Plastic track links on a small robot are hinged together, one pin to each hinge. Positions are in mm from the track's inner edge, and the pin enters from the outer edge at 44.

- Bores of 1.25 in the first link: 0 to 6.9, 14.6 to 19.9 and 27.6 to 35.4.
- Eyes of 1.4 in the next link, which turns on the pin: 7.1 to 14.4, 20.1 to 27.4 and 35.6 to 40.4.
- Holding bore in the first link: 40.6 to 44, 1.35 in diameter (+0.04 / -0.05), with a 90° mouth 2.0 across.
- The pin must not work out or stand proud of either edge.
- Bores and eyes are slightly out of line while the track is slack, and the pin still has to go in by hand tool. Students also take it out again.
- Track pull 28 N. Dry running, indoors.
- 572,000 a year.

More than half a million small pins a year suit cold heading from wire, with no turning. I choose 304 stainless, 1.2 mm in diameter, which slides in the bores and turns in the eyes. The pull crosses six shear planes, so the shear stress is only 28 / (6 × 1.13) = 4 MPa.

Only the last 3 mm under the head is knurled, to 1.44 mm. It stays in the holding bore and never has to pass an eye. Over the bore's tolerance it has 0.05 to 0.14 mm of grip. A 0.3 mm taper leads the knurl in.

The head is 1.8 mm across with a conical underside. It stops in the bore's mouth and ends flush with the track's edge.

The other end tapers to 0.7 mm over 1 mm, so it finds each next hole when the links are slightly out of line. At 43 mm long the pin stops 1 mm short of the inner edge, where a punch can push it back out.

CAD program (build123d, mm):

```python
"""Track pin. Its point is at z = 0, which lies 1 mm in from the track's inner edge; its head is at the top."""

from build123d import *

LEAD_IN = 0.3
PIN_D, PIN_L, POINT_D, POINT_L, KNURL_D, KNURL_L, PIN_HEAD_D, PIN_RIM = 1.2, 43, 0.7, 1, 1.44, 3, 1.8, 0.1
PIN_NECK = PIN_L - PIN_RIM - (PIN_HEAD_D - KNURL_D) / 2
PIN_PROFILE = [(0, 0), (POINT_D / 2, 0), (PIN_D / 2, POINT_L), (PIN_D / 2, PIN_NECK - KNURL_L - LEAD_IN), (KNURL_D / 2, PIN_NECK - KNURL_L),
               (KNURL_D / 2, PIN_NECK), (PIN_HEAD_D / 2, PIN_L - PIN_RIM), (PIN_HEAD_D / 2, PIN_L), (0, PIN_L)]

with BuildPart() as pin:
    with BuildSketch(Plane.XZ):
        Polygon(*PIN_PROFILE, align=None)
    revolve(axis=Axis.Z)

result = pin.part
```
